- Red emergency stop on a mower's console, hit with the palm from above.
- Datum: middle of the hinge axis, which runs along y; x forward, z up.
- Console opening x -46.8 to 6.8, y ±51.8, corner radii 26.8 behind and 6.8 in front; plate from z 4.5 to 7. Toward the rear wall its underside slopes down, from z 4.5 at x -48.6 to z 3.5 at x -51.6.
- Bearings at y ±53.7: slots 5.2 mm wide, open below, closed by rests at z -2.6.
- Lower stop on the lid at x -44, z -4, for a 5 degree stroke. The console's underside must limit the upward travel.
- Return spring at x -25, y 0, standing at z -6: 10 mm outside, 8.4 inside, 36 free, 0.58 N/mm. Palm force 8 to 12 N in the middle.
- Magnet 10 x 3 mm at x -29, y 26, lower face at z -2.5.
- No higher than the dial beside it, z 22. A slap of 100 N, sun and rain.
- Quantity: 20,000 a year.

A palm has to find this key without looking, so it fills its opening and stands 13.5 mm above the console. It is a hollow ASA moulding, red through and through because paint would wear, with a top 2.4 mm thick.

Two 4.8 mm trunnions carry it. A slap of 100 N right over the hinge puts 50 N on each, 2.7 mm from the wall: 50 x 2.7 / 10.9 mm³ = 12 MPa. The mould parts through their middle, so they need no slides. A catch at the rear edge holds the key under the console, and the gate hides there. The catch's top is at z 4, because the sloping underside is at z 4.05 over its tip. With a top at z 3.45, below the whole slope, the spring would lift the rear edge 0.6 mm too high and the magnet about 0.4 mm.

The spring sits on a spigot under the top, 24.1 mm long. Pressed down it gives about 8 N, which makes 8 x 25 / 20 = 10 N under a palm in the middle. A round holder reaches down to put the magnet at z -2.5, with a 10.1 mm pocket to glue it in.

The model, in build123d:

```python
"""Stop key, drawn from the mower's origin: the brief's datum, the middle of the hinge axis, lies at x 1, y 0, z 213."""

import math
from functools import cache
from build123d import *

KEY_PIVOT = (1, 213)
SENSE_GAP = 3.5
DECK_Z = 207
CONSOLE_Z = 220
CONSOLE_WALL = 2.5
STOP_KEY, STOP_TOP = [(-45, -51, 26), (7, -51, 6), (7, 51, 6), (-45, 51, 26)], 233.5
STOP_SPRING, STOP_MAGNET, STOP_MAGNET_Z = (-24, 0), (-28, 26), DECK_Z + SENSE_GAP


def tan(degrees):
    return math.tan(math.radians(degrees))


def oblong(x, y, length, width, r):
    return [(x + i * length / 2, y + j * width / 2, r) for i, j in ((-1, -1), (1, -1), (1, 1), (-1, 1))]


def outline(corners, z=0, grow=0):
    """A closed line through corners (x, y, radius), moved outward by grow."""
    points = [Vector(c[0], c[1], z) for c in corners]
    sense = math.copysign(1, sum(a.X * b.Y - b.X * a.Y for a, b in zip(points, points[1:] + points[:1])))
    turns = []
    for k, p in enumerate(points):
        before, after = (p - points[k - 1]).normalized(), (points[(k + 1) % len(points)] - p).normalized()
        out = Vector(before.Y + after.Y, -before.X - after.X) * (sense / (1 + before.dot(after)))
        p, r = p + out * grow, corners[k][2] if len(corners[k]) > 2 else 0
        if not r:
            turns.append((p, None, p))
            continue
        r = max(r + grow * sense * math.copysign(1, before.cross(after).Z), 0.3)
        half = math.acos(before.dot(after)) / 2
        turns.append((p - before * r * math.tan(half), p + (after - before).normalized() * r * (1 / math.cos(half) - 1), p + after * r * math.tan(half)))
    edges = []
    for (start, middle, end), following in zip(turns, turns[1:] + turns[:1]):
        if middle is not None:
            edges.append(Edge.make_three_point_arc(start, middle, end))
        edges.append(Edge.make_line(end, following[0]))
    return Wire(edges)


def tiers(corners, *levels):
    """A solid on one outline through levels (z, grow)."""
    return Solid.make_loft([outline(corners, z, grow) for z, grow in levels], ruled=True)


def prism(corners, z0, z1, draft=1, grow=0):
    """The outline at z0, narrowing by its draft toward z1."""
    if not draft:
        return Solid.extrude(Face(outline(corners, z0, grow)), (0, 0, z1 - z0))
    return tiers(corners, (z0, grow), (z1, grow - abs(z1 - z0) * tan(draft)))


def lathe(profile, at=(0, 0)):
    """A profile (r, z, radius) turned about the upright through at."""
    return Pos(*at) * Solid.revolve(Face(Plane.XZ * outline(profile)), 360, Axis.Z)


def post(at, d, z0, z1, draft=0.7):
    """A round post of diameter d at z0, narrowing by its draft toward z1."""
    return lathe([(0, z0), (d / 2, z0), (d / 2 - abs(z1 - z0) * tan(draft), z1), (0, z1)], at[:2])


@cache
def make_stop_key():
    x, z = KEY_PIVOT
    with BuildPart() as key:
        add(tiers(STOP_KEY, (z, 0), (CONSOLE_Z + 3, -0.4), (STOP_TOP - 2, -4.6), (STOP_TOP, -7)))
        add(prism(oblong(-46, 0, 6, 30, 0), z, CONSOLE_Z - CONSOLE_WALL - 0.5))  # catches under the console, where its underside slopes down
        with BuildSketch(Plane.XZ):
            with Locations((x, z)):
                Circle(2.4)
        extrude(amount=55.2, both=True)
        add(tiers(STOP_KEY, (z - 4, -2.2), (CONSOLE_Z + 2.5, -2.8), (STOP_TOP - 3.4, -6.6), (STOP_TOP - 2.4, -8)), mode=Mode.SUBTRACT)
        # the spring's spigot and the magnet's holder
        add(post(STOP_SPRING, 7.6, STOP_TOP - 1, STOP_TOP - 7, 3) - post(STOP_SPRING, 3.6, STOP_TOP - 8, STOP_TOP - 2.4, 3))
        add(post(STOP_MAGNET, 13.6, STOP_TOP - 1, STOP_MAGNET_Z) - post(STOP_MAGNET, 10.1, STOP_MAGNET_Z - 1, STOP_MAGNET_Z + 3, 0)
            - post(STOP_MAGNET, 9.2, STOP_MAGNET_Z, STOP_TOP - 2.4))
    return key.part


result = make_stop_key()
```
